A fanless servo motor needs its body, 1,200 a year, sealed to IP65 and able to lead the stator's heat away; the stator is 56.1 mm in diameter and 36 mm long, ends 55 mm behind the front face, may reach 100 °C, and its winding, 24.4 mm in radius, needs 3 mm of air. A front shield with a 56 mm spigot 5 mm long is held by six M3 screws on a 67 mm circle and seals on a 56 × 1 mm O-ring, which lies round the spigot in a recess of the body's front face; a rear shield with a 52 mm spigot 5 mm long, which carries its own O-ring, seats 80.5 mm from the front, with four M3 screws on a 61 mm circle. A connector with a 26 mm square base, four M3 screws on a 19.8 mm square and a 20 mm O-ring sits on the side, centred at 67 mm, with a 16 × 4 mm power plug, an earth lead and separate low-voltage leads passing below it; machine screw heads in front leave 73.5 mm of diameter.

Heat decides the material and the fit. 6061-T6 tube is turned, and the stator is shrunk in with 0.1 mm of interference. Up to 100 °C the aluminium outgrows the steel by about 0.05 mm, so grip remains. At room temperature the wall sees at most 0.1 / 56 × 69,000 = 123 MPa.

The 56 mm bore steps to 54.8 mm at 55 mm, which stops the stator and leaves 3 mm round the winding. Outside, both ends are 73 mm to hold the screw threads. Between them a waist of 66 mm leaves a 5 mm wall.

A flat milled 34 mm from the axis is 26.6 mm wide and takes the connector. Its M3 threads are blind, because they lie outside the O-ring.

The power plug passes an 18 × 5 mm window and the brake and encoder leads one of 13 × 4 mm. The 1.5 mm web between them is earthed. The earth screw sits beside the windows, inside the O-ring.

The part in CadQuery (millimetres):

```python
"""Motor housing."""

import cadquery as cq

PITCH = {2.5: 0.45, 3: 0.5, 4: 0.7, 5: 0.8, 6: 1}  # ISO metric coarse
m3_deep = 6.5  # blind M3 threads
barrel_d = 73
waist_d = 66
front_pilot_d, rear_pilot_d = 56, 52
nest_d, nest_deep = front_pilot_d + 2.8, 0.75
housing_holes = (67, 6, 0)
housing_l = 80.5
collar_l, waist_from, waist_to, barrel_from, blend = 7, 19, 39, 51.5, 10
stator_stop, winding_room_d, winding_room_to = 55, 54.8, 70.5
pad_height, pad_z, pad_w = 34, 67, 26
pad_from = pad_z - pad_w / 2 - 0.3
pad_screws, pad_deep = 19.8, 5.5  # M23 receptacle, four M3 on a square
power_window, signal_window, earth_z = (0, 18, 5), (6, 13, 4), pad_z - 6.2
cover_holes = (61, 4, 0)
rear_holes, rear_deep = (cover_holes[0], 4, 45), 7.5
# (diameter, z), with the chamfers drawn in
housing_outside = [(barrel_d - 2 * 0.3, 0), (barrel_d, 0.3), (barrel_d, collar_l), (waist_d, waist_from), (waist_d, waist_to),
                   (barrel_d, barrel_from), (barrel_d, housing_l - 0.2), (barrel_d - 2 * 0.2, housing_l)]
housing_inside = [(nest_d, 0), (nest_d, nest_deep), (front_pilot_d + 2 * 0.3, nest_deep), (front_pilot_d, nest_deep + 0.3),
                  (front_pilot_d, stator_stop), (winding_room_d, stator_stop), (winding_room_d, winding_room_to),
                  (rear_pilot_d, winding_room_to + 1.5), (rear_pilot_d, housing_l - 0.8), (rear_pilot_d + 2 * 0.8, housing_l)]


def core(d):
    """The tap drill of a metric thread."""
    return d - PITCH[d]


def drilled(d, deep):
    """How deep the tap drill goes for a blind thread."""
    return deep + 2 * PITCH[d]


def spots(body, circle, plane):
    """The places of a hole circle in the plane."""
    pcd, count, first = circle
    return body.copyWorkplane(cq.Workplane(plane)).polarArray(pcd / 2, first, 360, count)


def blind_thread(places, d, deep):
    return places.cboreHole(core(d), d, deep, drilled(d, deep))


housing = (
    cq.Workplane("XZ")
    .polyline([(d / 2, z) for d, z in housing_outside + housing_inside[::-1]])
    .close()
    .revolve(360, (0, 0, 0), (0, 1, 0))
)
housing = (
    housing.edges("%CIRCLE")
    .filter(lambda e: collar_l - 1 < e.Center().z < barrel_from + 1)
    .fillet(blend)
)

pad = cq.Workplane(cq.Plane(origin=(pad_height, 0, pad_z), xDir=(0, 0, 1), normal=(1, 0, 0)))
housing = (
    housing.copyWorkplane(pad)
    .pushPoints([(pad_from - pad_z + housing_l / 2, 0)])
    .rect(housing_l, barrel_d)
    .cutBlind(barrel_d / 2 - pad_height + 1)
)
for behind, length, width in (power_window, signal_window):
    housing = (
        housing.copyWorkplane(pad)
        .pushPoints([(behind, 0)])
        .slot2D(length, width, 90)
        .cutBlind(-pad_height / 2)
    )
housing = blind_thread(housing.copyWorkplane(pad).rarray(pad_screws, pad_screws, 2, 2), 3, pad_deep)
housing = housing.copyWorkplane(pad).pushPoints([(earth_z - pad_z, 0)]).hole(3, pad_height / 2)

front = cq.Plane(origin=(0, 0, 0), xDir=(1, 0, 0), normal=(0, 0, -1))
rear = cq.Plane(origin=(0, 0, housing_l), xDir=(1, 0, 0), normal=(0, 0, 1))
housing = blind_thread(spots(housing, housing_holes, front), 3, m3_deep)
housing = blind_thread(spots(housing, rear_holes, rear), 3, rear_deep)

result = housing
```
